- Holds the stud of the sheave that turns a hoist rope from horizontal to vertical, low on a mast.
- Datum: the sheave's axis. It lies 31 mm behind the back face of a steel upright, a tube 40 mm deep.
- The stud's seat face is 10 mm inward from the upright's inner wall, and the rope runs 22 mm further in.
- The stud has a 16 mm shank and is held by an M16 nut on the far side, 28 mm across corners. The nut draws the stud's 34 mm collar against the seat face, with a 2 mm rope guard between them.
- A cross member spans the frame from 27 mm above the axis upward.
- Load: rope pull of 1,000 N backward and 1,000 N upward at once.
- The stud's axis must be square to the rope's plane after welding.
- 200 a year.

The distance from wall to stud face makes this a 10 mm plate, welded flat against the upright's inner wall. It overlaps the tube by 32 mm of its 40 mm depth and reaches back past it, so the M16 nut sits clear behind the upright.

The rope runs 27 mm off the plate's middle, so it bends the plate sideways. At the tube's back edge, 27 N m on a section 61 mm high and 10 mm thick gives 27 MPa. The upward pull adds about 5 MPa of bending, and its twist about 15 MPa of shear.

The plate is therefore deep at the weld, 65 mm, and tapers to the stud. Its top ends 20 mm above the axis, 7 mm under the cross member.

It is laser cut from S235. The stud's collar is clamped to the seat face, so that face sets the stud's angle, and welding can tilt it. After welding the face is checked against the rope's plane, and the plate is straightened until it is within 0.3 mm over the collar's 34 mm, half a degree. The 16 mm hole is reamed last, square to the face, and has a 0.5 mm lead-in.

CAD program (CadQuery, mm):

```python
"""Low sheave plate."""

import cadquery as cq

LEAD = 0.5  # lead-in chamfer
BEARINGS = {7001: (12, 28, 8, 17.1), 6202: (15, 35, 11, 21.4), 2205: (25, 52, 18, 33)}  # bore, outside, width, inner ring
FLANGE_H = 24
ROPE_X = 36
UPRIGHT_D = 40
FRAME_Y = -70
FRAME_FRONT = FRAME_Y - UPRIGHT_D / 2
PAD_RISE = 6
LADDER_Y = FRAME_FRONT - PAD_RISE - FLANGE_H  # y of the rail seats on the back of the mast's sliding stage
WEB_FRONT = 36
WEB_T = 7
WEB_BACK = WEB_FRONT - WEB_T
STUD_SPIGOT = (16, 3.5)
STUD_COLLAR = 16.5
STUD_PLATE_T = 10
STUD_REACH = STUD_COLLAR + BEARINGS[6202][2] / 2
ROPE_Y = LADDER_Y - WEB_BACK + STUD_REACH  # y of the middle of another sheave, at the foot of that stage
LOW_SHEAVE = (ROPE_Y + 3 * ROPE_X, 490)


def make_low_sheave_plate():
    """A plate in (y, z) about a sheave's axis; the stud sits on its face x = 0 and points to -x."""
    front = FRAME_FRONT + 8 - LOW_SHEAVE[0]
    return (
        cq.Workplane("YZ")
        .polyline([(front, -45), (front + 24, -45), (20, -18), (20, 20), (front, 20)])
        .close()
        .extrude(STUD_PLATE_T)
        .edges(cq.selectors.NearestToPointSelector((STUD_PLATE_T / 2, front + 24, -45)))
        .fillet(10)
        .edges("|X and >Y")
        .fillet(18)
        .edges("|X and <Y")
        .fillet(3)
        .faces("<X")
        .workplane(origin=(0, 0, 0))
        .cskHole(STUD_SPIGOT[0], STUD_SPIGOT[0] + 2 * LEAD, 90)
    )


result = make_low_sheave_plate()
```
